Please design the rear cap of a robot arm's largest joints. It covers the drive board, keeps out dust and spray (IP54), and people may bump into it. We need 240 a year.

Measure z along the joint's axis from the housing's front face. The housing is Ø204 and ends in a plane tilted by 18° that crosses the axis at z = 170. A foam gasket, 3 mm thick, lies on that rim and should be squeezed to 2. Four posts with M4 threads end at z = 220.6, on Ø129, at 45° to the tilt. The board under them is Ø150, with its top at 205.6 and terminals and leads some 18 mm high.

A self-adhesive disc, Ø146 x 1, will finish the rear face flush and hide whatever is in it. Nothing should stand beyond z = 240.

A closed cup with bosses and a slanted rim, 240 times a year, is a moulding: ABS, 3 mm thick and 2 under the disc, with 1.5° of draft. It ends at z = 230, and a 16 mm radius rounds the edge that people bump into. The side steps in by 1.5 mm, 20 mm short of the face.

The cap is held on the four posts. Its bosses rest on them at z = 220.6, so the screws pull against metal, and the rim stops 2 mm above the housing's plane. The gasket's squeeze then doesn't depend on how hard someone tightens. Each button-head sealing screw sits in a well on a 3 mm floor, below the disc.

That height allows for the motor, which these joints share with the next smaller one but carry 6 mm further back, behind a longer gear. At the smaller joint's motor position the bosses would end at z = 214.6. On the posts the cap would then stand 6 mm too high, with its rim 7.7 mm off the housing's plane, and the 3 mm gasket would seal nothing.

A recess of Ø147 x 1 takes the disc. The plastic enters at its centre, where a further well, Ø8 x 0.8, lets the sprue's stub be milled off below the disc's seat. A pad inside keeps the wall from thinning there.

The model, in CadQuery:

```python
"""Heavy cap."""

from math import cos, radians, sin, tan
import cadquery as cq

CLEAR = {2.5: 2.9, 3: 3.4, 4: 4.5, 5: 5.5, 6: 6.6, 8: 9, 10: 11, 12: 13.5, 16: 17.5}
BUTTON_HEAD = {3: (5.7, 2), 4: (7.6, 2.5), 5: (9.5, 3), 6: (10.5, 4), 8: (14, 5)}  # ISO 7380
SEAM_SLANT = 18
CAP_DRAFT = 1.5
GASKET = 2
BOARD_T = 1.6
COVER_T = 1

d, length, seam = 204, 230, 170
cap_wall, cap_round, cap_step, cover = 3, 16, 1.5, 146
shift = 6
shield_top = 147 + shift  # the posts stand on the end shield, so the cap's seat shifts with it
post, post_pcd, posts = 4, 129, (32, 15, 15)
plate = 4
POST_START = 45

plate_z = shield_top + posts[0]
board_z = plate_z + plate + posts[1]
cap_seat = board_z + BOARD_T + posts[2]

CAP_LEDGE = 20  # so far from the face, the large caps step in
# the sprue is cut off in a well under the cover, and a pad inside keeps the wall there
GATE_WELL_D, GATE_WELL_DEPTH, GATE_WELL_PAD = 8, 0.8, (10, 16)

# The z of the lowest point of the housing's rim. The cap's own rim lies some 2 mm higher, above the gasket.
cap_foot = seam - d / 2 * tan(radians(SEAM_SLANT))


def cap_cup(inset=0):
    foot, ledge, top = cap_foot - 10, length - CAP_LEDGE - inset, length - inset

    def radius(z):
        return d / 2 - inset - (z - cap_foot) * tan(radians(CAP_DRAFT))

    return (
        cq.Workplane("XZ")
        .polyline([
            (0, foot),
            (radius(foot), foot),
            (radius(ledge), ledge),
            (radius(ledge) - cap_step, ledge),
            (radius(top) - cap_step, top),
            (0, top),
        ])
        .close()
        .revolve(360, (0, 0, 0), (0, 1, 0))
        .edges(">Z")
        .fillet(cap_round - inset)
    )


def cap_bosses(tool):
    """The tool at each of the four screws, standing on the cap's seat."""
    return (
        cq.Workplane("XY", origin=(0, 0, cap_seat))
        .polarArray(post_pcd / 2, POST_START, 360, 4)
        .eachpoint(lambda place: tool.moved(place), True)
    )


cap_well = BUTTON_HEAD[post][0] / 2 + 0.4

# The solid cup with the cover's recess, the gate's well and the screw wells.
depth = length - cap_seat - cap_wall
cap_outside = (
    cap_cup()
    .faces(">Z")
    .workplane(origin=(0, 0, length))
    .cboreHole(GATE_WELL_D, cover + 1, COVER_T, COVER_T + GATE_WELL_DEPTH)
    .cut(cap_bosses(cq.Solid.makeCylinder(CLEAR[post] / 2, cap_wall)))
    .cut(cap_bosses(cq.Solid.makeCone(cap_well, cap_well + 0.2, depth, cq.Vector(0, 0, cap_wall))))
)

gate_pad = cq.Solid.makeCone(
    GATE_WELL_PAD[0] / 2,
    GATE_WELL_PAD[1] / 2,
    GATE_WELL_DEPTH,
    cq.Vector(0, 0, length - cap_wall - GATE_WELL_DEPTH),
)
cap_inside = (
    cap_cup(cap_wall)
    .cut(cap_bosses(cq.Solid.makeCone(cap_well + 2, cap_well + 2.4, length - cap_seat)))
    .faces(">Z")
    .edges(cq.selectors.RadiusNthSelector(0))
    .fillet(1)
    .cut(gate_pad)
)

slant = radians(SEAM_SLANT)
seam_plane = cq.Plane(origin=(0, 0, seam), xDir=(cos(slant), 0, sin(slant)), normal=(-sin(slant), 0, cos(slant)))
above_seam = cq.Workplane(seam_plane).workplane(offset=GASKET).rect(3 * d, 3 * d).extrude(length)

result = cap_outside.cut(cap_inside).intersect(above_seam)
```
